The connection box at the back of a motor needs a lid that an electrician can take off with a hex key.

The box is round, 56.5 mm outside. Its rim has a narrow outer lip, 55.3 mm inside, and the lid comes to rest on that lip. A rubber gasket inside the lip, with an ear round each screw, is squeezed by 0.35 mm when the lid is down. Three M3 countersunk screws go into posts at radius 22.5 mm. Seen from outside they stand at 90°, 202.5° and 337.5°, with the gland at 270°. Nothing may stand proud of the lid, and it may take up to 4 mm of length behind the lip. Machines stand in dust and water jets, IP55. Quantity: 3,000 a year.

A flat disc does this job. It is blanked from 5052-H32 sheet, which resists corrosion bare, and then drilled, countersunk and chamfered in one set-up.

The diameter is 56.5 mm, flush with the box, so the disc covers the whole lip it stops on. The thickness follows from the screws. An M3 countersink opened to 6.8 mm above a 3.4 mm hole is 1.7 mm deep. At 2.5 mm, 0.8 mm of straight hole remains under it; a 1.7 mm sheet would leave a knife edge. The heads then sit flush.

The three holes follow the posts' uneven spacing, so the lid fits in one position only. A 0.6 mm chamfer breaks the outer edge where hands touch it. The inner face stays plain and flat for the gasket.

CAD program (CadQuery, mm):

```python
"""Cover. Its outer face is on top, at z = COVER_T."""

import math
import cadquery as cq

BODY_D = 56.5
COVER_T = 2.5
COVER_EDGE = 0.6
COVER_SCREW_R = 22.5
COVER_ANGLES = (22.5, 157.5, 270)  # clockwise from +x, seen from outside
M3_CLEAR = 3.4
M3_SINK = 6.8


def polar(r, angle):
    return (r * math.cos(math.radians(angle)), r * math.sin(math.radians(angle)))


cover = (
    cq.Workplane("XY")
    .circle(BODY_D / 2)
    .extrude(COVER_T)
    .faces(">Z")
    .edges()
    .chamfer(COVER_EDGE)
    .faces(">Z")
    .workplane(origin=(0, 0, COVER_T))
    .pushPoints([polar(COVER_SCREW_R, -a) for a in COVER_ANGLES])
    .cskHole(M3_CLEAR, M3_SINK, 90)
)

result = cover
```
